- The spine of a reception robot: it carries chest, arms and head above the base, and its cables run up inside.
- Datum: lower end, on the central axis; x to the robot's left, y backward.
- A 120 mm square foot is welded on below; a cap that carries the shoulders is welded on above, at 885 mm.
- Three ring plates slide down from the top. Each is held by M4 screws on the left face, at y −17 and 1, and on the back face, at x −17 and 1, at heights of 46.8, 228.8 and 596.8.
- Circuit boards: back face, M4 at x 0, heights 772.7 and 842.7; front face, M3 at x ±20, heights 742.7 and 822.7.
- Cable grommets for 25 mm holes, front and back, at 82.7 and 697.7.
- Outer shells leave 81 mm round the axis.
- Load: 50 N sideways, 1,193 mm up.
- 100 a year.

Ring plates must slide over it and cables must pass inside, so a plain square tube suits better than a fabricated frame. Flat faces also give the plates and boards a seat.

The tube is mild steel, 63.5 mm square with a 4 mm wall, sawn to 885 mm. The 55.5 mm inside takes the harness. The wall holds more than five turns of an M4 thread, so everything screws straight into it.

The push makes 60 N m at the foot. Over a section modulus of about 16,500 mm³ that is 3.6 MPa, and the top moves about 0.16 mm. Strength is therefore no issue; room and stiffness set the size.

The four cable ports lie in the middle of the front and back faces, where a sideways push hardly stresses the wall. All holes are drilled and tapped before welding, and the coating follows it.

CAD program (CadQuery, mm):

```python
"""Column. Here z is measured from the floor; the lower end, the brief's datum, lies at z = 207.35."""

import cadquery as cq

PLATE = 6.35
ALLOY = 2.28
BASE_WALL = 3
COVER = ((78, 250.5, 255, 291, 3, 0.22), (140, 246, 251, 279, 3, 0.22), (190, 237, 241, 250, 3, 0.22), (200, 233, 237, 240, 3, 0.22), (204, 225, 228, 229, 3, 0.22))
DECK_TOP = COVER[-1][0] - BASE_WALL


def corners(x, y):
    return [(i * x, j * y) for j in (-1, 1) for i in (1, -1)]


def pair(x, y=0):
    return [(x, y), (-x, y)]


def shifted(points, x, y):
    return [(u + x, v + y) for u, v in points]


HUB_HOLES = corners(20, 40)
COLUMN, COLUMN_WALL, COLUMN_Z, BEAM_TOP = 63.5, 4, DECK_TOP + PLATE, 1105
COLUMN_TOP = BEAM_TOP - 2 * PLATE
RING_Z = {"Hem": 236, "Knee": 452, "Waist": 820}
TAB_SHIFT = -8
TAB_SCREWS = pair(9, 17)
TAB_WAY = {"Hem": 1, "Knee": -1, "Waist": -1}
CABLE_PORTS = (290, 905)
PORT_D = 25
MAIN_BOARD_Z = 1015
BOARD_PLATE_SCREWS = [(0, 35), (0, -35)]
HUB_Z = 990


def tab_screws(name):
    return [(TAB_SHIFT + along, RING_Z[name] + ALLOY / 2 + TAB_WAY[name] * rise) for along, rise in TAB_SCREWS]


tab_holes = [point for name in RING_Z for point in tab_screws(name)]

column = (
    cq.Workplane("XY", origin=(0, 0, COLUMN_Z))
    .rect(COLUMN, COLUMN)
    .extrude(COLUMN_TOP - COLUMN_Z)
    .edges("|Z")
    .fillet(2 * COLUMN_WALL)
    .faces("|Z")
    .shell(-COLUMN_WALL)
)

# Cable ports, front and back
ports = (
    cq.Workplane("XZ")
    .pushPoints([(0, z) for z in CABLE_PORTS])
    .circle(PORT_D / 2)
    .extrude(COLUMN, both=True)
)

# Ring tabs on the left
left_holes = (
    cq.Workplane("YZ", origin=(COLUMN / 2, 0, 0))
    .pushPoints(tab_holes)
    .circle(4 / 2)
    .extrude(-COLUMN_WALL)
)

# Ring tabs and main board plate on the back
back_holes = (
    cq.Workplane("XZ", origin=(0, COLUMN / 2, 0))
    .pushPoints(tab_holes + shifted(BOARD_PLATE_SCREWS, 0, MAIN_BOARD_Z))
    .circle(4 / 2)
    .extrude(COLUMN_WALL)
)

# Hub on the front
front_holes = (
    cq.Workplane("XZ", origin=(0, -COLUMN / 2, 0))
    .pushPoints(shifted(HUB_HOLES, 0, HUB_Z))
    .circle(3 / 2)
    .extrude(-COLUMN_WALL)
)

result = column.cut(ports).cut(left_holes).cut(back_holes).cut(front_holes)
```
